The driven axle of a small carriage carries this gear, which meets a 24-tooth pinion of module 1.25, 20 degrees and 10 mm face on an axis 37.5 mm away and turns at about 3.5 rpm with up to 1.2 N m. Measured along the 14 mm axle from the middle of the mesh, a retaining clip stands at +5 and a 3 mm cross hole at -11; the pinion slides 11.9 mm toward the clip to disengage, and its shifting flange then passes 24.2 mm from the axle's axis. Speed must drop by 1.5 to 1, grease is present, and 3,000 are made each year.

A ratio of 1.5 to the 24-tooth pinion gives 36 teeth, and with module 1.25 that fills the 37.5 mm centre distance exactly. The tip diameter is 47.5 mm, so the passing flange clears it by about 0.5 mm.

At 1.2 N m the teeth carry 53 N. Over a 10 mm face that is about 11 MPa in bending, so C45 needs no hardening. The blank is turned and reamed, then hobbed.

A 20 mm hub extends on the side away from the clip, to 16 mm from the mesh's middle. It puts 3 mm of metal round the axle and places the 3 mm cross hole clear of the teeth, 11 mm from the middle. The other face is flat and stands against the clip, which lines the holes up for the pin.

The model, in CadQuery:

```python
"""Axle gear. z = 0 is the middle of the mesh and +z points to the hub, against the brief's measure: the clip stands at z = -5 and the cross hole at z = 11."""

from math import acos, cos, degrees, pi, radians, sin, tan
import cadquery as cq

SIDES = (1, -1)
MODULE = 1.25
TEETH = 36
WIDTH = 10
BACKLASH = 0.1
AXLE_BODY_D = 14
HUB_D = 20
HUB_END = 16
HUB_PIN = 11
PIN_D = 3


def polar(r, angle):
    return r * cos(radians(angle)), r * sin(radians(angle))


def turned(profile):
    """A profile of (radius, z) revolved about z."""
    return cq.Workplane("XZ").polyline(profile).close().revolve(360, (0, 0, 0), (0, 1, 0))


def tooth_gaps():
    """Involute tooth gaps of 20 degrees; a tooth points along +x."""
    r = MODULE * TEETH / 2
    base, root, outer = r * cos(radians(20)), tip - 2.25 * MODULE, tip + 0.05
    thickness = MODULE * pi / 2 - BACKLASH

    def involute(radius):
        return tan(acos(min(base / radius, 1))) - acos(min(base / radius, 1))

    def half_gap(radius):
        return degrees(pi / TEETH - thickness / (2 * r) - involute(r) + involute(radius))

    radii = [base + (outer - base) * (k / 5) ** 1.5 for k in range(6)]
    left, right = ([polar(q, side * half_gap(q)) for q in radii] for side in SIDES)
    feet = [polar(root, side * half_gap(root)) for side in SIDES]
    cutter = (
        cq.Workplane("XY", origin=(0, 0, -WIDTH / 2))
        .moveTo(*left[0])
        .spline(left[1:], includeCurrent=True)
        .lineTo(outer + 1, 0)
        .lineTo(*right[-1])
        .spline(right[-2::-1], includeCurrent=True)
        .lineTo(*feet[1])
        .lineTo(*feet[0])
        .close()
        .extrude(WIDTH)
        .val()
    )
    return (
        cq.Workplane("XY")
        .polarArray(0, 180 / TEETH, 360, TEETH)
        .eachpoint(lambda loc: cutter.moved(loc))
    )


half, tip, r = WIDTH / 2, MODULE * (TEETH / 2 + 1), AXLE_BODY_D / 2
gear_blank = [
    (r + 0.4, -half),
    (tip - 0.4, -half),
    (tip, 0.4 - half),
    (tip, half - 0.4),
    (tip - 0.4, half),
    (HUB_D / 2, half),
    (HUB_D / 2, HUB_END - 0.5),
    (HUB_D / 2 - 0.5, HUB_END),
    (r + 0.4, HUB_END),
    (r, HUB_END - 0.4),
    (r, 0.4 - half),
]
cross_pin = cq.Workplane("XZ", origin=(0, 0, HUB_PIN)).circle(PIN_D / 2).extrude(HUB_D, both=True)

wheel = turned(gear_blank).cut(tooth_gaps()).cut(cross_pin)

result = wheel
```
